The deck of our motion platform is a welded steel grid, and this joist crosses it from side to side. A 500 kg cockpit lies on the grid. The joist's share, a quarter of it at 1.5 g, is 1,850 N spread along its length.

Measured from its middle, it butts on the two side tubes at 775 mm each way. Those tubes are 50 mm high, and the joist has to be flush with them above and below: the cockpit lies on top, and two plates that carry the legs are welded underneath, around 480 mm each way. If a leg hits its end stop, its plate pushes this joist up with about 6.5 kN, 510 mm from the middle.

Rungs 50 mm high are welded to both flanks at -430, -45 and 335 mm, plus further rungs, braces and flush plates. Width: up to 60 mm. Spare mass costs motor force.

With the height fixed at 50 mm, width and wall are what I can choose. I take S235 box tube, 50 mm high, 50 mm wide, with a 2.5 mm wall.

To be safe I count only the two ends as supports, though the leg plates help. The moment is then 1,850 N x 1,550 mm / 8 = 358 N m. The section modulus is about 6.9 cm³, so the tube sees some 52 MPa against a yield of 235. A leg that hits its stop is worse: 6.5 kN x 265 x 1,285 / 1,550 mm makes 1,430 N m, or some 210 MPa if the joist bears it alone. The rungs share it, but how much has to be tested. I can't count on them before that, so the joist has to hold alone. A tube 30 mm wide with the same wall would save 1.2 kg, but it has only 4.6 cm³ and would see some 310 MPa, a third over its yield.

The width takes 10 mm more on either side than that slimmer tube would. So I ask the designers of the neighbours for rungs that are 10 mm shorter, 310 mm on one flank and 130 mm on the other. The flush plates on its flank have to be 10 mm narrower on this side, so that the cockpit's bolt holes stay in place, and the braces there move away by 10 mm.

A closed tube also gives the rungs flat flanks to be welded to. The ends are sawn square at 1,550 mm, because they meet the side tubes at right angles.

CAD program (FreeCAD, mm):

```python
"""Slim joist."""

import FreeCAD as App
import Part
from FreeCAD import Vector

TUBE, SLIM_TUBE, TUBE_WALL, TUBE_R = 50, 50, 2.5, 4  # SLIM_TUBE is this joist's width; at 30 it would yield when a leg hits its stop
TOP_W = 1650


def rounded_bar(length, width, height, radius):
    """Bar along x about its middle, its long edges rounded."""
    bar = Part.makeBox(length, width, height, Vector(-length / 2, -width / 2, -height / 2))
    long_edges = [e for e in bar.Edges if e.BoundBox.XLength > length / 2]
    return bar.makeFillet(radius, long_edges)


def tube(length, width, height, wall, radius):
    """Box tube along x about its middle."""
    outside = rounded_bar(length, width, height, radius)
    inside = rounded_bar(length, width - 2 * wall, height - 2 * wall, radius - wall)
    return outside.cut(inside)


GRID_Y = TOP_W / 2 - TUBE  # inside of the edge tubes

length, width = 2 * GRID_Y, SLIM_TUBE

result = tube(length, width, TUBE, TUBE_WALL, TUBE_R)
Part.show(result)
```
